Design the panel that glass jars stand on in a wooden tray. It is held by its edges in grooves in four walls.

From the tray's centre, the walls' inner faces lie at ±142 mm lengthwise and ±122 mm across. Each groove is 4 mm deep and 4.3 mm high, with its lower face 5 mm above the worktop. Lengthwise grooves end at ±147.5 mm and crosswise ones at ±127.5 mm, with half-round ends of 2.15 mm radius.

The jars put 80 N on the panel, spread evenly, when the tray is lifted; it must not sag onto the worktop. No gap may show at the tray's inside corners, even with the panel pushed off centre. The kitchen air swings between damp and dry, and the panel should help to keep the tray square. Quantity: 20,000 a year.

Bamboo plywood suits a panel that is glued in on all sides, because its crossed layers barely swell. A solid bamboo panel could grow about 1.1 mm over the 251 mm width, more than the play in the grooves.

Stock 4 mm sheet leaves 0.3 mm in the groove for glue. At 291 × 251 mm the panel enters each wall by 3.5 mm, with 0.5 mm of play at every edge for assembly.

Taken as strips spanning 244 mm, at 5 GPa, it sags 2.0 mm under 80 N. The real panel rests on four sides and sags less, well short of the 5 mm available.

The corners have a 5 mm radius. Square ones would touch the grooves' rounded ends; these clear them when the panel is centred, yet still cover the tray's inside corners by 2.9 mm, or by 2.2 mm when it is pushed off centre. The outline is routed from sanded sheet, with no other machining.

CAD program (CadQuery, mm):

```python
"""Floor. z = 0 is its underside, 5 mm above the worktop."""

import cadquery as cq

LENGTH, WIDTH, WALL = 300, 260, 8
FLOOR = 4
FLOOR_RADIUS = 5
FLOOR_PLAY = 0.5
GROOVE_DEPTH = 4
FLOOR_INSET = WALL - GROOVE_DEPTH + FLOOR_PLAY
FLOOR_LENGTH, FLOOR_WIDTH = LENGTH - 2 * FLOOR_INSET, WIDTH - 2 * FLOOR_INSET

floor = (
    cq.Workplane("XY")
    .rect(FLOOR_LENGTH, FLOOR_WIDTH)
    .extrude(FLOOR)
    .edges("|Z")
    .fillet(FLOOR_RADIUS)
)

result = floor
```
